- This fitting closes the lower pole of a spacecraft's propellant tank and turns the flow sideways into a pipe.
- Tank: titanium grade 2, 2.5 mm thick, with a flat land 50 mm across at the pole and a 20 mm hole in its middle.
- Pipe: titanium, 10 mm outside and 8 mm inside, square to the tank's axis. It is welded on at the bench.
- Room: another tank's fitting comes within 45 mm of the land.
- Pressure 17 bar, relief at 21 bar; hydrazine fuel or nitrogen tetroxide, about 0.1 kg/s at most.
- No leak is allowed over sixteen months in space.
- Two needed a year.

With 45 mm of room, a pipe leaving downwards and bent to a radius of 30 mm would keep only 10 mm for its weld. The boss makes the turn inside itself: a 12 mm blind bore from the tank meets an 8 mm side port 13 mm from the land. It is 26 mm high, which leaves 19 mm free.

I turn it from titanium grade 2, so that both welds join like to like. At 44 mm diameter it covers the 20 mm hole and stays on the flat land, with 3 mm all round for the weld. The closed end is 6 mm thick, ample for 21 bar over a 12 mm bore.

The port is drilled on the mill after turning. Its mouth is opened to 10.1 mm for a depth of 2 mm, so the pipe locates itself for welding, and its 8 mm bore runs on into the port without a step.

The part in FreeCAD (millimetres):

```python
"""Outlet boss, drawn upside down: z = 0 is the face that lies on the tank's land, and +z points away from the tank."""

import FreeCAD as App
import Part
from FreeCAD import Vector

BOND = 0.1
BOSS_D, BOSS_H, PORT_Z, SOCKET = 44, 26, 13, 2
FEED_PIPE = 10

pipe_d = FEED_PIPE

boss = Part.makeCylinder(BOSS_D / 2, BOSS_H)
top_edges = [e for e in boss.Edges if abs(e.BoundBox.ZMin - BOSS_H) < 0.001]
boss = boss.makeChamfer(2, top_edges)

bore = Part.makeCylinder(6, BOSS_H - 6)
port_start = Vector(BOSS_D / 2, 0, PORT_Z)
inward = Vector(-1, 0, 0)
port = Part.makeCylinder((pipe_d - 2) / 2, BOSS_D / 2, port_start, inward)
socket = Part.makeCylinder((pipe_d + BOND) / 2, SOCKET, port_start, inward)

result = boss.cut(bore).cut(port).cut(socket).removeSplitter()
Part.show(result)
```
